- Holds the shaft of one drive wheel on a floor scrubber robot, so that the gearbox behind it carries torque only.
- Datum: the outer face of a 6 mm steel carrier plate with a 35 mm hole on the shaft's axis. Behind it sits the gearbox, with four M6 threads on a 65 mm circle.
- Shaft: 17 mm seats, with a 21 mm collar from 12 to 22 mm outside the datum. It is pressed in from the carrier's side.
- To be housed: two 6203 bearings (17 x 40 x 12), one at each side of the collar, and a 17 x 30 x 7 lip seal toward the wheel.
- Wheel: its middle is 66 mm from the datum, and nothing may reach beyond 46 mm.
- Load: 652 N upward at the wheel.
- Dirty water on the wheel's side. 400 a year.

Both bearings must line up, so one bore of 39.98 mm takes them, made in a single chucking. The carrier's 35 mm hole is smaller than the bearing, so it closes that end without a clip.

The load splits into 652 × 60 / 22 = 1.8 kN on the outer bearing and 1.1 kN on the inner. A 6 mm wall of 6061-T6 aluminium carries that and does not rust.

A 2.3 mm web parts the bearings from the seal. Its bore is 27 mm, so a 24 mm sleeve can pass it and back the inner ring while the shaft is pressed in; otherwise the force would go through the balls. The seal has its own 30 mm seat, open to the wheel, and goes in last.

The 80 mm flange is 8 mm thick. Four screws run through it and the carrier into the gearbox. The housing ends at 44 mm, 2 mm short of the limit.

The part in FreeCAD (millimetres):

```python
"""Bearing housing."""

import FreeCAD as App
import Part
from FreeCAD import Vector
from math import cos, radians, sin

GEARBOX_PCD = 65


def polar(radius, angle, centre=(0, 0)):
    return centre[0] + radius * cos(radians(angle)), centre[1] + radius * sin(radians(angle))


def square(pcd):
    return [polar(pcd / 2, a) for a in (45, 135, 225, 315)]


def holes(places, d, depth, above=1):
    """Holes that go down the z axis of each place."""
    return [Part.makeCylinder(d / 2, depth + above, p - Vector(0, 0, depth)) for p in places]


def at_z(points, z):
    return [Vector(x, y, z) for x, y in points]


def turned(profile):
    """A round piece from its half section (r, z)."""
    points = [Vector(r, 0, z) for r, z in profile]
    face = Part.Face(Part.makePolygon(points + points[:1]))
    return face.revolve(Vector(0, 0, 0), Vector(0, 0, 1), 360)


HOUSING_L, WEB_BORE, WEB_Z = 44, 27, (34.2, 36.5)
HOUSING_OUTSIDE = [(40, 0), (40, 8), (26, 8), (26, HOUSING_L - 1), (25, HOUSING_L)]
BEARING_SEAT = [(20.6, 0), (19.99, 0.6), (19.99, WEB_Z[0]), (WEB_BORE / 2, WEB_Z[0])]
SEAL_SEAT = [(15.5, HOUSING_L), (15, HOUSING_L - 1), (15, WEB_Z[1]), (WEB_BORE / 2, WEB_Z[1])]

part = turned(HOUSING_OUTSIDE + SEAL_SEAT + BEARING_SEAT[::-1])
part = part.cut(holes(at_z(square(GEARBOX_PCD), 8), 6.6, 8))

result = part
Part.show(result)
```
